Between a robot joint's motor and its encoder we need one part that holds the rotor's rear bearing, the brake and the encoder's plate. Heights z are from the joint's output face.

- Motor case: 142 mm bore, end face at z = 229, 160 mm outside; four M4 threads on 151 mm from 18°. Windings end at z = 224.
- Bearing: 72 mm outside, 55 bore, z = 230.5 to 239.5; its outer ring must be held both ways.
- Brake: 122 mm across, z = 239.5 to 274.5; three M5 screws on 110 mm from 90°, reaching 10 in. Its lead leaves at 254°.
- Encoder plate: seats at z = 291, with four M3 screws on 150 mm from 35°, reaching 7.5 in, and two 3 mm dowels at 55 and 235°. Its parts below need 106 mm.

Wires pass outside, so stay within 170 mm. All screws are driven from the encoder's side. Loads: 230 N of steady thrust toward the encoder, from the spring that preloads the rotor's bearings, and 16 N m from the brake. Make 400 a year.

Bearing, brake and encoder should share one axis, so a single piece carries all three: a cup turned from 6061, 160 mm across, whose wall is milled into four legs. Separate posts would add a joint to each.

The front spigot is 142.02 mm, a light interference in the case's 142 mm bore. The M4 screws draw it in, and the rotor is centred without play.

The bearing's 72 mm seat is 9 mm deep, as deep as the bearing is wide, with a 64 mm shoulder in front. The brake, centred in a shallow 122.1 mm recess, closes the seat and keeps the outer ring in it. It doesn't clamp the ring, as a bearing of this size may be up to 0.15 mm narrower than its nominal 9 mm. The spring's 230 N holds the ring against the brake; only a greater push the other way could move it across that gap, to the shoulder.

The legs are 10 mm thick and 50 mm high, up to z = 291. Four windows, 68 mm wide, separate them. The M4 heads lie in these, where a key reaches them, and the brake's lead leaves through one.

The legs' ends have M3 threads 9 mm deep and reamed dowel holes 6 mm deep.

The part in OpenSCAD (millimetres):

```openscad
// Large rear plate.

$fn = 96;

DRILL_POINT = 140;
TAP_FIT = 0.02;  // on a rear plate's spigot, which centres the rotor; its screws draw it in
LEAD_IN = 0.5;
EDGE = 0.3;
SPIGOT = 3;
eps = 1;

// z runs from the face of the link that the joint's output is bolted to toward the lid
rear_bearing = [55, 72, 9];
stator = 142;
plate = 160;
plate_t = 12;
window = 68;  // between the rear plate's four legs
brake = 122;
legs = plate - 20;  // inside them

z_rear = 226;
z_end = z_rear + SPIGOT;
z_plate = z_end + plate_t;
z_brake = z_plate - 1.5;
z_bearing = z_brake - rear_bearing[2];
z_carrier = 291;

// Screws and pins
plate_screw_d = 4.5;
plate_screw_circle = 151;
brake_screw_d = 5;
brake_screw_circle = 110;
carrier_circle = (plate + legs) / 2;
carrier_screw_d = 3;
carrier_tap_drill = 2.5;
carrier_thread = 9;
carrier_run_out = 1.5;
dowel_d = 3;
dowel_depth = 6;

// Evenly spaced on a circle
module ring(count, circle, start = 0)
    for (k = [0 : count - 1])
        rotate([0, 0, start + 360 * k / count])
            translate([circle / 2, 0, 0])
                children();

// A blind hole down from z = 0: full diameter d, then the drill's core and its point
module blind_hole(d, depth, core, end, lead = 0)
    rotate_extrude()
        polygon([
            [0, eps],
            [d / 2 + (lead > 0 ? lead + eps : 0), eps],
            [d / 2, -lead],
            [d / 2, -depth],
            [core / 2, -depth],
            [core / 2, -end],
            [0, -end - core / 2 / tan(DRILL_POINT / 2)]
        ]);

// A cup round the brake, whose wall is cut into four legs for the carrier; the brake keeps the bearing in its seat.
module rear_plate_section() {
    seat = rear_bearing[1] / 2;
    shoulder = ceil((rear_bearing[0] + rear_bearing[1]) / 2) / 2;  // bears only on the bearing's outer ring
    spigot = (stator + TAP_FIT) / 2;
    outside = plate / 2;
    inside = legs / 2;
    recess = (brake + 0.1) / 2;
    polygon([
        [shoulder, z_rear + EDGE], [shoulder + EDGE, z_rear],
        [spigot - LEAD_IN, z_rear], [spigot, z_rear + LEAD_IN],
        [spigot, z_end],
        [outside - EDGE, z_end], [outside, z_end + EDGE],
        [outside, z_carrier - EDGE], [outside - EDGE, z_carrier],
        [inside + LEAD_IN, z_carrier], [inside, z_carrier - LEAD_IN],
        [inside, z_plate],
        [recess + LEAD_IN, z_plate], [recess, z_plate - LEAD_IN],
        [recess, z_brake],
        [seat + LEAD_IN, z_brake], [seat, z_brake - LEAD_IN],
        [seat, z_bearing],
        [shoulder, z_bearing]
    ]);
}

module windows()
    for (angle = [0, 90])
        rotate([0, 0, angle])
            translate([-plate, -window / 2, z_plate])
                cube([2 * plate, window, z_carrier - z_plate + eps]);

module rear_plate_holes() {
    // legs
    translate([0, 0, z_carrier]) {
        // carrier screws
        ring(4, carrier_circle, 35)
            blind_hole(carrier_screw_d, carrier_thread, carrier_tap_drill, carrier_thread + carrier_run_out);
        // dowels
        ring(2, carrier_circle, 55)
            blind_hole(dowel_d, dowel_depth, dowel_d - 0.2, dowel_depth + 0.6, lead = 0.3);
    }
    // front
    translate([0, 0, z_rear - eps]) {
        // screws
        ring(4, plate_screw_circle, 18)
            cylinder(d = plate_screw_d, h = z_plate - z_rear + 0.5 + eps);
        // brake screws; threads are plain, at their major diameter
        ring(3, brake_screw_circle, 90)
            cylinder(d = brake_screw_d, h = z_brake - z_rear + 0.5 + eps);
    }
}

difference() {
    rotate_extrude($fn = 360) rear_plate_section();
    windows();
    rear_plate_holes();
}
```
